This is the removable top cover of a survey drone, IP54. Origin at the centre of the frame plate's top, x forward, mm.

- Its rim rests on a foam seal at z = 3.4. Six feet inside lean inward 3 degrees and take M3 screws through the wall: their backs meet the plate at (±80, ±103), with screws 27 up, and at (±200, 0), with screws 9.5 up.
- Battery trays on both flanks begin at y = ±107.
- Four aerials with 1/4-36 bulkheads stand upright at (±94, ±91), z = 91.
- A satellite receiver under a 50 mm square cap sits on top at z = 116. Its two M3-clearance holes are at ±(19, 19), its lead in the middle.
- A 12 mm button faces up at (164, 0, 72). A 22 mm sounder at (131, -69, 64) faces 57 degrees right of the nose, 41 degrees up.
- Battery plugs pass 30 mm grommets at (-121, ±100, 25), square to the wall. Their sockets stand on the frame, just behind it.

Only rain, sun and handling load it. 150 a year.

A large thin shell at 150 a year suits thermoforming: it needs one raised tool, where an injection mould this size would be hard to pay back. I use PC-ABS with a formed wall of 1.2 mm on average, tough enough for handling, and paint it against the sun. Drawing about doubles the sheet's area, so the sheet starts at about 2.5 mm.

The walls lean 3 degrees, which releases the shell from its tool and matches the feet.

The body is a long dome with flat ends, so the end feet bear on flat wall. A raised roof, 208 mm wide at the rim, carries the aerials and fits between the trays.

Sealing washers need flat ground, so every fitting gets its own: round pads for the aerials and button, a sloping facet for the sounder, a square step for the satellite cap. Two bulges near the tail give the socket grommets a flat wall.

After forming, the rim is trimmed and all holes are drilled in a jig, which places them better than the drawn sheet could.

CAD program (CadQuery, mm):

```python
"""Canopy. z is measured from the ground under the drone: the frame plate's top, the brief's z = 0, is at 411.7 here."""

import math
import cadquery as cq

M3_CLEAR = 3.4
ARM_Z = 390
CLAMP_H = 20.5
PLATE_T = 1.2
DECK_Z = ARM_Z + CLAMP_H  # inner face of the plate
DECK_TOP = DECK_Z + PLATE_T
FORM_WALL, FORM_DRAFT, FORM_SKIRT = 1.2, 3, 11
GASKET_T = 5
GASKET_SQUEEZE = 1.6
CANOPY_Z, CANOPY_TOP = DECK_TOP + GASKET_T - GASKET_SQUEEZE, 527
ROOF_R, ROOF_HALF, ROOF_CORNER, ROOF_EDGE = 320, (107, 104), 12, 4
DOME_ROWS = [(400, 219, 106), (414, 214, 106), (430, 206, 105), (449, 194, 103), (465, 179, 99), (481, 159, 92), (492, 139, 84), (499, 120, 75), (504, 96, 62)]  # z, half length, half width
DOME_FULLNESS, DOME_FACET = 2.8, 201
CANOPY_FOOT_X = 80
FOOT_SCREW_Z = {"Flank foot": 27, "Cover foot": 9.5}
CANOPY_FEET = [(s * CANOPY_FOOT_X, side * ROOF_HALF[1], side * 90) for side in (1, -1) for s in (1, -1)] + [(DOME_FACET, 0, 0), (-DOME_FACET, 0, 180)]  # x, y, outward
ANTENNA_AT = (94, 91)
ANTENNA_Z = 503
CAP_SIZE = 50
CAP_Z = 528
CAP_SCREWS = [(19, 19), (-19, -19)]
CAP_LEAD_D = 6.5
SOUNDER_AT = (132, -70, 477)
SOUNDER_WAY = (-57, 41)
SOUNDER_SEAT = -2
BUTTON_AT, BUTTON_D, PANEL_D = (164, 0, 484), 12, 22
SOCKET_AT, SOCKET_PAD, SOCKET_HOLE = (-121, 101, 437), (44, 460), 30
ORIGIN, X, Y, Z = (0, 0, 0), (1, 0, 0), (0, 1, 0), (0, 0, 1)


def polar(r, degrees):
    return r * math.cos(math.radians(degrees)), r * math.sin(math.radians(degrees))


def corners(x, y):
    return [(x, y), (-x, y), (-x, -y), (x, -y)]


FORM_LEAN = math.tan(math.radians(FORM_DRAFT))
HEEL_IN = FORM_WALL - (GASKET_T - GASKET_SQUEEZE) * FORM_LEAN  # from a cover's rim to the heel of its foot
PLUG_HOLES = [
    cq.Location((SOCKET_AT[0], s * SOCKET_AT[1], CANOPY_Z), X, s * FORM_DRAFT)
    * cq.Location((0, 0, SOCKET_AT[2] - CANOPY_Z), X, -s * 90)
    for s in (1, -1)
]  # z outward
SOUNDER_PLACE = (
    cq.Location(SOUNDER_AT, Z, SOUNDER_WAY[0])
    * cq.Location(ORIGIN, Y, 90 - SOUNDER_WAY[1])
    * cq.Location((0, 0, SOUNDER_SEAT))
)
ANTENNAS = [(x, y, ANTENNA_Z) for x, y in corners(*ANTENNA_AT)]


def foot_place(x, y, outward, plate_z):
    """The heel of a foot, on its plate and against the wall that it holds; x points inward."""
    return cq.Location((x, y, plate_z), Z, outward + 180) * cq.Location((HEEL_IN, 0, 0))


def upright(height, lean=FORM_DRAFT):
    """A place on the back of an angle's upright, that far from its heel; z points through the sheet."""
    return cq.Location(ORIGIN, Y, lean) * cq.Location((0, 0, height), Y, 90)


FEET = [foot_place(*foot, DECK_TOP) for foot in CANOPY_FEET]
FOOT_KINDS = ["Flank foot" if y else "Cover foot" for x, y, outward in CANOPY_FEET]
FOOT_WALLS = [foot * upright(FOOT_SCREW_Z[kind]) for foot, kind in zip(FEET, FOOT_KINDS)]
COVER_SCREWS = [wall * cq.Location((0, 0, -FORM_WALL)) for wall in FOOT_WALLS]  # on the canopy's outer face
CANOPY_HOLES = [  # place on the outer face, diameter
    (SOUNDER_PLACE, PANEL_D + 0.5),
    *((place, SOCKET_HOLE) for place in PLUG_HOLES),
    (cq.Location(BUTTON_AT), BUTTON_D + 0.5),
    *((cq.Location(point), 6.5) for point in ANTENNAS),
    (cq.Location((0, 0, CAP_Z)), CAP_LEAD_D),
    *((cq.Location((x, y, CAP_Z)), M3_CLEAR) for x, y in CAP_SCREWS),
    *((place, M3_CLEAR) for place in COVER_SCREWS),
]


def dome_plan(z, length, width):
    """A full oval at that height."""
    power = 2 / DOME_FULLNESS
    shape = lambda v: math.copysign(abs(v) ** power, v) if abs(v) > 1e-9 else 0
    angles = [a + 90 * q for q in range(4) for a in (0, 6, 20, 45, 70, 84)]
    points = [cq.Vector(-length * shape(polar(1, a)[0]), -width * shape(polar(1, a)[1]), z) for a in angles]
    spacing, quarter = [0, 0.7, 1.6, 3, 4.7, 6], 7.1
    parameters = [s + quarter * q for q in range(4) for s in spacing] + [4 * quarter]
    return cq.Wire.assembleEdges([cq.Edge.makeSpline(points, periodic=True, parameters=parameters)])


def rounded_rect(length, width, radius):
    return cq.Sketch().rect(length, width).vertices().fillet(radius)


def drafted_block(x, half_length, half_width, corner, top, wall, edge=0):
    """A block with the forming draft, whose sizes hold at the canopy's rim."""
    grow = FORM_SKIRT * FORM_LEAN - wall
    block = (
        cq.Workplane("XY", origin=(x, 0, CANOPY_Z - FORM_SKIRT))
        .placeSketch(rounded_rect(2 * (half_length + grow), 2 * (half_width + grow), corner + grow))
        .extrude(top - wall - CANOPY_Z + FORM_SKIRT, taper=FORM_DRAFT)
    )
    if edge:
        block = block.faces(">Z").edges().fillet(edge - wall)
    return block


def pad(radius, height, wall):
    """A round pad that hangs from z = 0, with a soft edge."""
    drop = height - wall
    cone = cq.Solid.makeCone(radius - wall + 0.12 * drop, radius - wall, drop, cq.Vector(0, 0, -height))
    return cq.Workplane(obj=cone).faces(">Z").edges().fillet(2 - wall)


def canopy_body(wall=0):
    """The canopy's outside, or with a wall the tool that it is drawn over: a dome, and a raised roof that carries the antennas."""
    rows = []
    for k, (z, length, width) in enumerate(DOME_ROWS):
        a, b = DOME_ROWS[max(k - 1, 0)], DOME_ROWS[min(k + 1, len(DOME_ROWS) - 1)]
        lean = [math.hypot(1, (b[i] - a[i]) / (b[0] - a[0])) for i in (1, 2)]
        rows.append(dome_plan(z, length - wall * lean[0], width - wall * lean[1]))
    roof = (
        drafted_block(0, *ROOF_HALF, ROOF_CORNER, CANOPY_TOP + 5, wall)
        .intersect(cq.Workplane("XZ", origin=(0, 0, CANOPY_TOP - ROOF_R)).sphere(ROOF_R - wall))
        .faces("%SPHERE")
        .edges()
        .fillet(ROOF_EDGE - wall)
    )
    sounder_flat = cq.Workplane(cq.Plane(SOUNDER_PLACE * cq.Location((0, 0, -wall)))).box(
        90, 90, 10, centered=(True, True, False)
    )
    body = (
        cq.Workplane(obj=cq.Solid.makeLoft(rows))
        .intersect(drafted_block(0, DOME_FACET, ROOF_HALF[1] - 0.6, 6, CANOPY_TOP, wall))
        .cut(sounder_flat)
        .union(roof)
        .union(drafted_block(SOCKET_AT[0], SOCKET_PAD[0] / 2, SOCKET_AT[1], 5, SOCKET_PAD[1], wall, 3))
    )
    for point in ANTENNAS:
        body = body.union(pad(7.4, 12, wall).translate(point))
    body = body.union(pad(11, 24, wall).translate(BUTTON_AT))
    cap_seat = (
        cq.Workplane("XY", origin=(0, 0, CAP_Z - 8))
        .placeSketch(rounded_rect(CAP_SIZE + 7 - 2 * wall, CAP_SIZE + 7 - 2 * wall, 9.5 - wall))
        .extrude(8 - wall, taper=10)
    )
    return body.union(cap_seat).faces(">Z").edges().fillet(1.8 - wall)


below_rim = cq.Workplane("XY", origin=(0, 0, CANOPY_Z)).rect(500, 300).extrude(-20)
canopy = canopy_body().cut(canopy_body(FORM_WALL)).cut(below_rim)
for place, d in CANOPY_HOLES:
    canopy = canopy.cut(cq.Workplane(cq.Plane(place)).circle(d / 2).extrude(2 * FORM_WALL, both=True))

result = canopy
```
